- Cools four SOT-227 thyristor modules in a 1U case. Two conduct at a time, 17.5 W each.
- Datum: middle of the module row on the case floor; x along the row to the right, y toward the rear.
- Modules at x = ±30 and ±90, each with two M4 screws 30.1 mm apart along x. The screws reach 7 mm below the module's base. The bases must lie 7.6 mm above the floor, to level their terminals with a circuit board.
- A thermistor with an M3 ring lug at x = −118, y = 0.
- M3 screws through the floor at x = 0 and ±115, y = −22.5 and −121.5.
- An air duct, 86 × 26.5 mm inside, centred on y = −72, with M3 screws at x = ±90 on the same two rows. Air flows along x at about 12 m³/h.
- Free room: x −145 to 137, y −128 to 16.
- Aim: under 30 K above the incoming air, in a 40 °C room.
- 2,000 a year.

Air and module row both run along x, so one constant section serves: fins under the duct, and a bare strip of base beside them for the modules. That suits an extrusion in 6063-T6, sawn to 250 mm. It measures 141 mm across and 34 mm high.

Ten fins at 9 mm pitch stand 26 mm tall, 0.5 mm under the duct's roof. They give 10 × 2 × 26 × 250 = 0.13 m². I estimate that the fins rise 22 K at 35 W. The heat enters beside them and crosses about 58 mm of base: 31 to the nearest fin, then on average a third of the 81 across them. That costs 35 × 0.058 / (200 × 0.25 × 0.008) = 5 K, and spreading out from two modules some 2 K more. The seat under the modules thus rises about 29 K, barely inside the aim and still to be tested. The fins taper from 2.6 to 1.6 mm, with rounded roots.

The base is extruded 8 mm thick. A 30 mm strip under the modules is milled down to 7.6 mm, which makes it flat and sets the terminals' level. The M4 screws reach 7 mm into it and stay clear of the floor.

All holes are drilled through and tapped from below in one clamping. The floor and duct screws share two rows, 4.5 and 103.5 mm from the front edge, on either side of the fins.

CAD program (build123d, mm):

```python
"""Heat sink. Extruded along x; its front edge is y = 0, and the module row lies at y = 126."""

from build123d import *

NUT_M3, NUT_M4 = (3, 5.5, 2.4), (4, 7, 3.2)  # ISO 4032
SINK_L, SINK_W, SINK_H, SINK_BASE = 250, 141, 34, 8
FINS, FIN_PITCH, FIN_ROOT, FIN_TIP, FIN_ROOT_R, FIN_TIP_R, FIN_MID = 10, 9, 2.6, 1.6, 1, 0.6, 54
SEAT_W, SEAT_H = 30, 7.6  # milled flat under the modules
SEAT_MID = SINK_W - SEAT_W / 2
SINK_ROW, SINK_SCREW_PITCH, DUCT_SCREW_X = 49.5, 115, 90  # tapped rows on both sides of the fins
SINK_SCREWS = [(k * SINK_SCREW_PITCH, FIN_MID + side * SINK_ROW) for side in (-1, 1) for k in (-1, 0, 1)]
DUCT_SCREWS = [(k * DUCT_SCREW_X, FIN_MID + side * SINK_ROW) for side in (-1, 1) for k in (-1, 1)]
SENSOR_AT = (-118, SEAT_MID)
MODULE_FIX = 30.1
MODULE_PITCH = 60
MODULES = [(k - 1.5) * MODULE_PITCH for k in range(4)]
MODULE_SCREWS = [(x + side * MODULE_FIX / 2, SEAT_MID) for x in MODULES for side in (-1, 1)]
ON = (Align.CENTER, Align.CENTER, Align.MIN)


def sink_section():
    with BuildSketch(Plane.YZ) as section:
        Rectangle(SINK_W, SINK_BASE, align=Align.MIN)
        with Locations((FIN_MID, 0)), GridLocations(FIN_PITCH, 0, FINS, 1):
            Polygon((-FIN_ROOT / 2, SINK_BASE), (FIN_ROOT / 2, SINK_BASE), (FIN_TIP / 2, SINK_H), (-FIN_TIP / 2, SINK_H), align=None)
        fillet(section.vertices().group_by(Axis.Y)[1].sort_by(Axis.X)[1:-1], FIN_ROOT_R)
        fillet(section.vertices().group_by(Axis.Y)[-1], FIN_TIP_R)
    return section.sketch


with BuildPart() as sink:
    extrude(sink_section(), SINK_L / 2, both=True)
    with Locations((0, SEAT_MID, SEAT_H)):
        Box(SINK_L, SEAT_W, SINK_BASE, align=ON, mode=Mode.SUBTRACT)
    with Locations(*MODULE_SCREWS):
        Hole(NUT_M4[0] / 2)  # M4
    with Locations(*SINK_SCREWS, *DUCT_SCREWS, SENSOR_AT):
        Hole(NUT_M3[0] / 2)  # M3

result = sink.part
```
